Four columns carry the load platform of an indoor robot above its deck. Each stands between two horizontal 4 mm plates, 433 mm apart, which can be drilled to suit. It is hidden in a curved pocket between radii of 219.5 and 248 mm about the robot's axis, with its centre at 233 mm. At the two front columns a thin upright lining sheet must be fixed to the side that faces forward, at mid-height and 160 mm above and below.

Size each column for the whole payload, 300 N down, and for 100 N level at the top from someone pushing. It must not turn on its end. At four a robot, the yearly need is 800.

A 20 x 40 mm aluminium extrusion fits the 28.5 mm pocket and only needs sawing to 433 mm. Its two cored ports, 18 mm apart, are tapped M6, 16 mm deep, at both ends. Two screws at each end keep the column from turning.

The worst case is one column alone, held only at its foot: 100 x 433 over a section modulus of about 2,100 mm3 across the thin way is 20 MPa. The 300 N down adds less than 1 MPa. So the ports and the pocket set the section, not strength.

The walls are 2 mm on the wide sides and 3 mm on the narrow ones. Those 3 mm give an M3 thread six turns, so the lining's three screws go straight into the wall. All four columns get these holes, and remain one part.

The part in build123d (millimetres):

```python
"""Upright."""

from build123d import *

SIDES = (-1, 1)
PITCH = {3: 0.5, 4: 0.7, 5: 0.8, 6: 1.0, 10: 1.5}
DECK_Z = 342
BROW_Z = 775
LINING_SCREW_PITCH = 160
END_THREAD = 16
UPRIGHT_W = 40
UPRIGHT_D = 20
UPRIGHT_L = BROW_Z - DECK_Z
UPRIGHT_PORT = 9
UPRIGHT_WALL, UPRIGHT_END_WALL, UPRIGHT_WEB, UPRIGHT_CORNER, VOID_CORNER = 2, 3, 4.5, 1.5, 1
LINING_SCREW_Z = (-LINING_SCREW_PITCH, 0, LINING_SCREW_PITCH)


def holes(*patterns):
    """Patterns of (diameter, spots); one at a thread's own diameter is tapped."""
    with BuildSketch() as pattern:
        for d, spots in patterns:
            with Locations(*spots):
                Circle(d / 2)
    return pattern.sketch


def upright_voids():
    """The three voids of the 20 x 40 extrusion, as (middle, width, height); the webs between them hold the screw ports."""
    inner, outer, high = UPRIGHT_PORT + UPRIGHT_WEB, UPRIGHT_W / 2 - UPRIGHT_END_WALL, UPRIGHT_D - 2 * UPRIGHT_WALL
    return [(0, 2 * (UPRIGHT_PORT - UPRIGHT_WEB), high)] + [(side * (inner + outer) / 2, outer - inner, high) for side in SIDES]


with BuildPart() as upright:
    with BuildSketch():
        RectangleRounded(UPRIGHT_W, UPRIGHT_D, UPRIGHT_CORNER)
        for x, w, h in upright_voids():
            with Locations((x, 0)):
                RectangleRounded(w, h, VOID_CORNER, mode=Mode.SUBTRACT)
        with GridLocations(2 * UPRIGHT_PORT, 0, 2, 1):
            Circle((6 - PITCH[6]) / 2, mode=Mode.SUBTRACT)
    extrude(amount=UPRIGHT_L / 2, both=True)
    with Locations(*[(x * UPRIGHT_PORT, 0, z * (UPRIGHT_L - END_THREAD) / 2) for x in SIDES for z in SIDES]):
        Cylinder(6 / 2, END_THREAD, mode=Mode.SUBTRACT)
    extrude(Plane.YZ.offset(-UPRIGHT_W / 2) * holes((3, [(0, z) for z in LINING_SCREW_Z])), UPRIGHT_END_WALL, mode=Mode.SUBTRACT)

result = upright.part
```
